Please design the screw that sets how stiffly the keys turn in our pocket organizer, and that comes out when the owner changes keys. All heights run from the underside of its head into the joint, at the normal setting.

At 0.15 mm lies the outer face of an aluminium plate, whose end, with a 0.8 mm bevel, is 5.5 mm from the axis. A recess in it, 8.3 mm across, holds a rubber ring, 8.5 mm outside and 5.5 mm inside, that the head squeezes. Tightened fully, the head must seat on the plate around the recess.

A post's clear bore of 3.1 mm starts at 1.15 mm. Its M3 x 0.5 thread runs from 7.75 to 15.75 mm, and sits up to 0.7 mm deeper with thick keys. Engage at least 3 mm.

The clamp force is only 55 N, 120 N when seated, yet the setting must hold through many changes. The tool is a coin up to 1.7 mm thick. Damp pocket; 200,000 a year.

Seating around an 8.3 mm recess calls for a wide head: 10 mm, with the lower edge rounded by 0.2 mm, leaves a flat rim 0.65 mm wide, 0.55 mm at the bevelled end. It is 2 mm high, so a coin slot 1.8 wide and 0.9 deep leaves 1.1 mm beneath.

The shank is M3 x 12. It engages 4.25 mm of thread, and 3.55 mm with thick keys. At 120 N the thread carries 120 / 5.0 mm² = 24 MPa, so strength isn't the problem; loosening is. Adhesive would have to be renewed at every change of keys. Instead a blind cross hole, 1.5 mm wide and 1.2 mm deep, takes a pressed-in nylon pellet that rubs in the post's thread. It sits 2 mm from the tip, where it is inside the thread at every setting.

Stainless 304 resists the damp. The screw is cold headed, in several blows because the head is over three times the shank, then slotted, thread rolled and drilled. A 0.3 mm chamfer starts the thread.

The model, in CadQuery:

```python
"""Screw."""

import cadquery as cq

HEAD_D = 10
HEAD_R = 0.8
THREAD_D = 3
ROOT_R, TIP_CHAMFER = 0.2, 0.3
SCREW_L = 12
SCREW_HEAD_H = 2
PLUG_D, PLUG_L, PLUG_Z = 1.5, 1.2, 2 - SCREW_L  # a nylon plug binds in the post's thread and locks the screw at any setting
SLOT_W, SLOT_DEPTH = 1.8, 0.9  # takes a coin


def headed(height, *shank):
    """A low round head standing on z = 0, over a shank given by its (radius, z) corners from the tip up."""
    return (
        cq.Workplane("XZ")
        .polyline([(0, shank[0][1]), *shank, (HEAD_D / 2, 0), (HEAD_D / 2, height), (0, height)])
        .close()
        .revolve(360, (0, 0, 0), (0, 1, 0))
        .faces(">Z").edges().fillet(HEAD_R)
        .faces("|Z").faces(">Z[-2]").edges().fillet(ROOT_R)
    )


slot = cq.Workplane("XY", origin=(0, 0, SCREW_HEAD_H)).box(HEAD_D, SLOT_W, 2 * SLOT_DEPTH)
plug_seat = (
    cq.Workplane("YZ", origin=(THREAD_D / 2, 0, PLUG_Z))
    .circle(PLUG_D / 2)
    .extrude(-PLUG_L)
)

screw = (
    headed(SCREW_HEAD_H, (THREAD_D / 2, -SCREW_L), (THREAD_D / 2, 0))
    .faces("<Z").edges().chamfer(TIP_CHAMFER)
    .cut(slot)
    .cut(plug_seat)
)

result = screw
```
